- Keeps fingers and chips out of a small belt drive at the end of a slide. Datum: the middle of the mounting plate's face, z outward.
- Plate: 107 x 55 mm, with M3 threads 8 mm deep at (±48.5, ±22).
- Inside: two pulleys with flanges 32 mm across, on axes at x = +26.5 and x = -26. The left one shifts 1.5 mm each way.
- The right-hand shaft and its pulley end at z = 23; everything else ends lower.
- A nut plate, 3 mm thick, lies on the face round the left axis. It reaches x = -49 and y = ±23, with its corners cut off.
- Room outward: 30 mm from the plate.
- Load: knocks and a hand leaning on it. Indoors, 10 to 35 °C.
- Comes off for belt changes with a hex key.
- Needed: 1,200 a year.

A closed box with only light loads suits a moulding, and ABS takes knocks well. It is 105 x 52 x 29 mm, just inside the plate's edge, with 2 mm walls and 2 degrees of draft so that it leaves the mould. The roof's inner face is at z = 27, 4 mm beyond the shaft's tip. A hand leaning on it sets that gap: 150 N pressed in above the shaft bends the roof, 2 mm thick and about 46 mm wide inside, by about 1 mm if the walls hold its edges rigidly and 2.5 mm if they give like hinges. A cover 26 mm deep would leave only 1 mm, and its roof could rub on the turning shaft. The depth of 29 mm stays within the 30 mm of room.

The screws have to pass outside the belt, so they sit in the four corners. There the outside is stepped down to z = 18. An M3 x 25 screw then reaches 7 mm into the 8 mm plate, and its head lies below the cover's top. Under each step a post about 7 mm square surrounds the screw; above it the wall stays about 2 mm thick. The screw holes widen slightly toward the outside, for draft. The top edge has a 1.2 mm chamfer.

CAD program (CadQuery, mm):

```python
"""Belt cover."""

import cadquery as cq

COVER_W, COVER_H, COVER_DEPTH, COVER_WALL, COVER_DRAFT, COVER_SEAT = 105, 52, 29, 2, 2, 18  # so deep that a leaning hand can't press the roof onto the shaft
COVER_SCREW_X, COVER_SCREW_Z = 48.5, 22
COVER_SCREWS = [(sx * COVER_SCREW_X, sz * COVER_SCREW_Z) for sx in (-1, 1) for sz in (-1, 1)]
CLEAR = {2: 2.2, 2.5: 2.9, 3: 3.4, 4: 4.5}


def cover_corners(radius, z):
    """Rounded squares that reach from beyond the belt cover's corners to radius inside its screws."""
    reach = 8
    corners = (
        cq.Sketch()
        .rarray(2 * (COVER_SCREW_X + reach), 2 * (COVER_SCREW_Z + reach), 2, 2)
        .rect(2 * (reach + radius), 2 * (reach + radius))
        .reset()
        .vertices()
        .fillet(radius)
    )
    return cq.Workplane("XY", origin=(0, 0, z)).placeSketch(corners)


def belt_cover_room():
    return (
        cq.Workplane("XY")
        .rect(COVER_W - 2 * COVER_WALL, COVER_H - 2 * COVER_WALL)
        .extrude(COVER_DEPTH - COVER_WALL, taper=COVER_DRAFT)
        .cut(cover_corners(3.2, 0).extrude(COVER_DEPTH, taper=-1))
        .cut(cover_corners(3.1 + COVER_WALL, COVER_SEAT - COVER_WALL).extrude(COVER_DEPTH, taper=-COVER_DRAFT))
        .faces(">Z")
        .edges()
        .fillet(0.8)
    )


screw_hole = cq.Solid.makeCone(CLEAR[3] / 2, CLEAR[3] / 2 + 0.2, COVER_SEAT)
screw_holes = cq.Workplane("XY").pushPoints(COVER_SCREWS).eachpoint(lambda loc: screw_hole.moved(loc))

cover = (
    cq.Workplane("XY")
    .placeSketch(cq.Sketch().rect(COVER_W, COVER_H).vertices().fillet(2.5))
    .extrude(COVER_DEPTH, taper=COVER_DRAFT)
    .faces(">Z")
    .edges()
    .chamfer(1.2)
    .cut(cover_corners(3.1, COVER_SEAT).extrude(COVER_DEPTH, taper=-COVER_DRAFT))
    .cut(belt_cover_room())
    .cut(screw_holes)
)

result = cover
```
